Design the fins that pass half of a CPU cooler's 260 W to the air. Datum: the stack's centre in plan, x across, y along the airflow, z from the processor's lid.

Four heat pipes, 6 mm in diameter, stand at y = 0, x = ±9.6 and ±27.3. They are straight and full size from z = 33 to 126, and will be soldered in after the stack slides down over them.

A 92 mm fan blows in from the front, its axis at z = 80. On each side a 1 mm spring wire pulls the fan on with 4 N. It needs a lip to catch on about 8 mm behind the front face, 44 mm from centre. The wire enters from the side between fins, 4.9 and 14.7 mm above and below the fan's axis.

Depth is limited to 34 mm by the next fan, width to 110 mm by memory. The whole cooler may weigh 900 g. Each cooler has two stacks: 40,000 a year.

Mass rules out copper, so the fins are aluminium 1050, 0.4 mm thick and nickel plated for soldering. At 40,000 stacks a progressive die pays; it stamps the fins and locks each to the one before.

The wire sets the pitch. With a fin on the fan's axis, 4.9 mm can be two and a half pitches, which gives 1.95 mm and a 1.55 mm gap for the 1 mm wire. Forty-seven fins then fill 91.7 mm of the straight pipe. At 95 × 33 mm they have about 0.27 m² of surface.

Collars as deep as the pitch carry heat from the pipe. Their 6.1 mm holes leave 0.05 mm a side for solder, and each has an ear 2 mm wide, down which a needle lays paste.

A dovetail groove in each side forms the lip. It is the same at front and back. Flanges on its straight floor set the spacing, with the locks between them.

CAD program (FreeCAD, mm):

```python
"""Fin stack, drawn upside down: z = 0 is its top face, 125 mm above the processor's lid, and z runs down towards the lid."""

import math

import FreeCAD as App
import Part
from FreeCAD import Vector

INNER_X = 9.6
OUTER_X = 27.3
FIN_W, FIN_L, FIN_T, FIN_PITCH, FINS = 95, 33, 0.4, 1.95, 47
FIN_HOLE, FIN_HOLES = 6.1, [(x, 0) for x in (-OUTER_X, -INNER_X, INNER_X, OUTER_X)]
FEED_W, FEED_Y = 2, 4  # each collar has an ear, down which a needle lays solder paste along the pipe
SIDE_X, ROOT_Y = 43.5, 9.4  # floor of the dovetail that takes the clip
LIP_X, LIP_Y, WING_Y = 46.6, 7, 12.5
FIN_FLANGES = [(-6, -3.4), (-2.6, 2.6), (3.4, 6)]  # between them two rows of dovetail locks hook fin to fin; they are drawn as plain windows
HEIGHT = FINS * FIN_PITCH


def outline(corners):
    """A face through the corners (x, y, radius), each rounded by its radius."""
    points = [Vector(x, y, 0) for x, y, r in corners]
    arcs = []
    for i, (x, y, r) in enumerate(corners):
        corner = points[i]
        back = (points[i - 1] - corner).normalize()
        ahead = (points(i + 1) if callable(points) else points[(i + 1) % len(points)]) - corner
        ahead.normalize()
        half_angle = back.getAngle(ahead) / 2
        length = r / math.tan(half_angle)
        middle = (back + ahead).normalize() * (r / math.sin(half_angle) - r)
        arcs.append((corner + back * length, corner + middle, corner + ahead * length))
    edges = []
    for i, (start, middle, end) in enumerate(arcs):
        edges.append(Part.LineSegment(arcs[i - 1][2], start).toShape())
        edges.append(Part.Arc(start, middle, end).toShape())
    return Part.Face(Part.Wire(edges))


def fin_outline():
    """Corners of a fin as (x, y, radius)."""
    wing = [(SIDE_X, ROOT_Y, 0.4), (LIP_X, LIP_Y, 0.3), (FIN_W / 2, WING_Y, 10), (FIN_W / 2, FIN_L / 2, 1)]
    half = wing + [(-x, y, r) for x, y, r in reversed(wing)]
    return half + [(-x, -y, r) for x, y, r in half]


def keyhole(wall=0):
    """A pipe's hole with its ear, or the outside of the collar round them."""
    radius = FIN_HOLE / 2 + wall
    ear = FEED_W / 2 + wall
    fillet = 2 * FIN_T - wall
    # centre of the fillet between ear and circle, and the point where it meets the circle
    x = ear + fillet
    y = math.sqrt((radius + fillet) ** 2 - x**2)
    meet_x, meet_y = (c * radius / (radius + fillet) for c in (x, y))
    # point halfway along the fillet
    angle = math.atan2(y, x) / 2
    mid_x, mid_y = x - fillet * math.cos(angle), y - fillet * math.sin(angle)
    edges = [
        Part.Arc(Vector(ear, FEED_Y, 0), Vector(0, FEED_Y + ear, 0), Vector(-ear, FEED_Y, 0)),
        Part.LineSegment(Vector(-ear, FEED_Y, 0), Vector(-ear, y, 0)),
        Part.Arc(Vector(-ear, y, 0), Vector(-mid_x, mid_y, 0), Vector(-meet_x, meet_y, 0)),
        Part.Arc(Vector(-meet_x, meet_y, 0), Vector(0, -radius, 0), Vector(meet_x, meet_y, 0)),
        Part.Arc(Vector(meet_x, meet_y, 0), Vector(mid_x, mid_y, 0), Vector(ear, y, 0)),
        Part.LineSegment(Vector(ear, y, 0), Vector(ear, FEED_Y, 0)),
    ]
    return Part.Wire([edge.toShape() for edge in edges])


def keyholes(wall=0):
    """The keyholes of all pipes, as high as the stack."""
    hole = Part.Face(keyhole(wall)).extrude(Vector(0, 0, HEIGHT))
    return [hole.translated(Vector(x, y, 0)) for x, y in FIN_HOLES]


plate = outline(fin_outline()).extrude(Vector(0, 0, FIN_T))
fins = [plate.translated(Vector(0, 0, i * FIN_PITCH)) for i in range(FINS)]

# collars and side flanges run on from fin to fin
stack = keyholes(FIN_T)
for start, end in FIN_FLANGES:
    for x in (-SIDE_X, SIDE_X - FIN_T):
        stack.append(Part.makeBox(FIN_T, end - start, HEIGHT, Vector(x, start, 0)))

result = stack[0].multiFuse(stack[1:] + fins).cut(keyholes()).removeSplitter()
Part.show(result)
```
